The hollow shaft of a rotary table turns at up to 100 rpm and carries the customer's fixture. Heights are from the upper face of the bearing's inner ring.

The ring is 50 x 13, from -13 to 0. Under it come a spacer (bore 50.2, to -17.5), a gear wheel (bore 42, to -36) with a 6 x 6 x 14 key, and an M40 x 1.5 lock nut 11 thick, which clamps the whole stack upward. A 55 mm lip seal sits from +2.5 to +10.5, in a cover with a 56.5 bore above it; both go on from above, over a tapered fitting sleeve that spares the lip. A fixed cable tube ends at -52.

The fixture sits at +17.5: five M6 on a 39 circle, an 8 mm dowel midway between two, 98 degrees from the key, and a 25 mm centring bore. Cable bundles of 20 mm pass through. Loads: 8.6 N m from the gear, 10 kg, 20 N m of tilt. Dry indoor use, 300 a year.

A lip seal wears a groove in soft steel, and the flange stays bare, so I take stainless 420: it resists rust and its seal track can be induction hardened. The shaft is turned from bar, drilled and keyed, hardened on the seal track, then ground on track, journal, gear seat and flange face. The upper end of the bore is finished to 25 H7, as a drilled hole would not centre the fixture.

A collar, 57.5 mm across and 2 mm high, stops the inner ring and stays 0.5 mm under the seal. Above it the 55 mm neck is both seal track and flange. The gear's seat begins 1 mm inside the wheel's end, so the nut presses on the wheel and not on a step.

The bore is 25 mm right through. Below the flange the wall is thinnest under the 3.5 mm deep keyway, at 5 mm. The key carries 8.6 / 0.021 = 410 N, and the tilt puts under 2 MPa into the undercut beneath the collar. The M6 threads are 10 mm deep with 4 mm of metal to the bore; the dowel hole has 3 mm. The lower end stops 2 mm above the cable tube.

The part in OpenSCAD (millimetres):

```openscad
// Output shaft, flange up. The upper face of the bearing's inner ring, from which the brief measures, lies at z = 105 here.

$fn = 180;
eps = 0.01;

PITCH = [[3, 0.5], [4, 0.7], [5, 0.8], [6, 1.0], [8, 1.25]];
TAP_DRILL = [[3, 2.5], [4, 3.3], [5, 4.2], [6, 5.0], [8, 6.8]];
DRILL_POINT = 118;
RUN_OUT = 2.5;  // pitches drilled beyond a blind thread
REAM_RUN_OUT = 1;  // drilled beyond a blind reamed seat
MOUTH = 0.3;  // chamfer at the mouth of a hole
EDGE = 0.5;  // chamfer of edges and lead-ins
BEARING_D = 50;
BEARING_B = 13;
BEARING_Z = 92;
BEARING_TOP = BEARING_Z + BEARING_B;
FLANGE_D = 55;
FLANGE_TOP = 122.5;
BORE_D = 25;
FLANGE_CIRCLE = 39;
FLANGE_HOLES = 5;
FLANGE_THREAD = 6;
FLANGE_PIN_ANGLE = 98;
FLANGE_PIN_D = 8;  // H7, for an ISO 8734 dowel: the next standard size over the threads
FLANGE_START = FLANGE_PIN_ANGLE + 180 / FLANGE_HOLES;
FLANGE_THREAD_DEPTH = 10;
FLANGE_PIN_DEPTH = 8;
COLLAR_D = 57.5;
COLLAR_T = 2;
JOURNAL_Z = 89;
SEAT_D = 42;
SHAFT_Z = 55;
GROUND_PLAY = 0.01;  // h6: inner ring and gear wheel slide on, and the lock nut clamps them
JOURNAL_D = BEARING_D - GROUND_PLAY;
UNDERCUT_D = 49.4;  // run-out for the grinding wheel
UNDERCUT_W = 2;
NUT_THREAD = 40;
RELIEF_D = 37.7;
RELIEF_W = 3;
THREAD_CHAMFER = 1.2;
KEY_W = 6;
KEY_L = 14;
KEY_IN_SHAFT = 3.5;
WHEEL_TOP = 90;
WHEEL_FACE = 7;
HUB_L = 14;
DISH_DEPTH = 2.5;
WHEEL_UNDERSIDE = WHEEL_TOP - WHEEL_FACE;
WHEEL_Z = WHEEL_UNDERSIDE - HUB_L;
DISH_Z = WHEEL_TOP - DISH_DEPTH;
SEAT_Z = WHEEL_Z + 1;
KEY_Z = (SEAT_Z + DISH_Z) / 2;

function drill_tip(diameter) = diameter / 2 / tan(DRILL_POINT / 2);

function drilled_depth(thread, depth) = depth + RUN_OUT * lookup(thread, PITCH);

function pilot_drill(reamed) = reamed - 0.2;

// A round piece, from the (diameter, height) points of half its section.
module turned(points)
    rotate_extrude()
        polygon([for (p = points) [p[0] / 2, p[1]]]);

// The room of a blind hole, down from z = 0, with the drill's end below its full diameter.
module blind_hole(diameter, depth, core, drilled, mouth = MOUTH)
    turned([
        [0, eps],
        [diameter + 2 * mouth, eps],
        [diameter + 2 * mouth, 0],
        [diameter, -mouth],
        [diameter, -depth],
        [core, -depth],
        [core, -drilled],
        [0, -drilled - drill_tip(core)]
    ]);

// The room of a blind tapped hole, down from z = 0.
module blind_thread(thread, depth)
    blind_hole(thread, depth, lookup(thread, TAP_DRILL), drilled_depth(thread, depth));

// The room of a blind reamed hole, down from z = 0, with the pilot drill's end below it.
module blind_seat(diameter, depth)
    blind_hole(diameter, depth, pilot_drill(diameter), depth + REAM_RUN_OUT);

module keyway()
    translate([SEAT_D / 2 - KEY_IN_SHAFT, 0, KEY_Z])
        rotate([90, 0, 90])
            linear_extrude(KEY_IN_SHAFT + eps)
                hull()
                    for (side = [-1, 1])
                        translate([0, side * (KEY_L - KEY_W) / 2])
                            circle(d = KEY_W);

seat = SEAT_D - GROUND_PLAY;
collar_top = BEARING_TOP + COLLAR_T;
thread_top = SEAT_Z - RELIEF_W;

difference() {
    turned([
        [BORE_D, SHAFT_Z + EDGE],
        [BORE_D + 2 * EDGE, SHAFT_Z],
        [NUT_THREAD - 2 * THREAD_CHAMFER, SHAFT_Z],
        [NUT_THREAD, SHAFT_Z + THREAD_CHAMFER],
        [NUT_THREAD, thread_top],
        [RELIEF_D, thread_top],
        [RELIEF_D, SEAT_Z],
        [seat - 2 * EDGE, SEAT_Z],
        [seat, SEAT_Z + EDGE],
        [seat, JOURNAL_Z],
        [JOURNAL_D - 2 * EDGE, JOURNAL_Z],
        [JOURNAL_D, JOURNAL_Z + EDGE],
        [JOURNAL_D, BEARING_TOP - UNDERCUT_W],
        [UNDERCUT_D, BEARING_TOP - UNDERCUT_W],
        [UNDERCUT_D, BEARING_TOP],
        [COLLAR_D, BEARING_TOP],
        [COLLAR_D, collar_top],
        [FLANGE_D, collar_top],
        [FLANGE_D, FLANGE_TOP - EDGE],
        [FLANGE_D - 2 * EDGE, FLANGE_TOP],
        [BORE_D + 2 * EDGE, FLANGE_TOP],
        [BORE_D, FLANGE_TOP - EDGE]
    ]);

    keyway();

    for (k = [0 : FLANGE_HOLES - 1])
        rotate(FLANGE_START + k * 360 / FLANGE_HOLES)
            translate([FLANGE_CIRCLE / 2, 0, FLANGE_TOP])
                blind_thread(FLANGE_THREAD, FLANGE_THREAD_DEPTH);

    rotate(FLANGE_PIN_ANGLE)
        translate([FLANGE_CIRCLE / 2, 0, FLANGE_TOP])
            blind_seat(FLANGE_PIN_D, FLANGE_PIN_DEPTH);
}
```
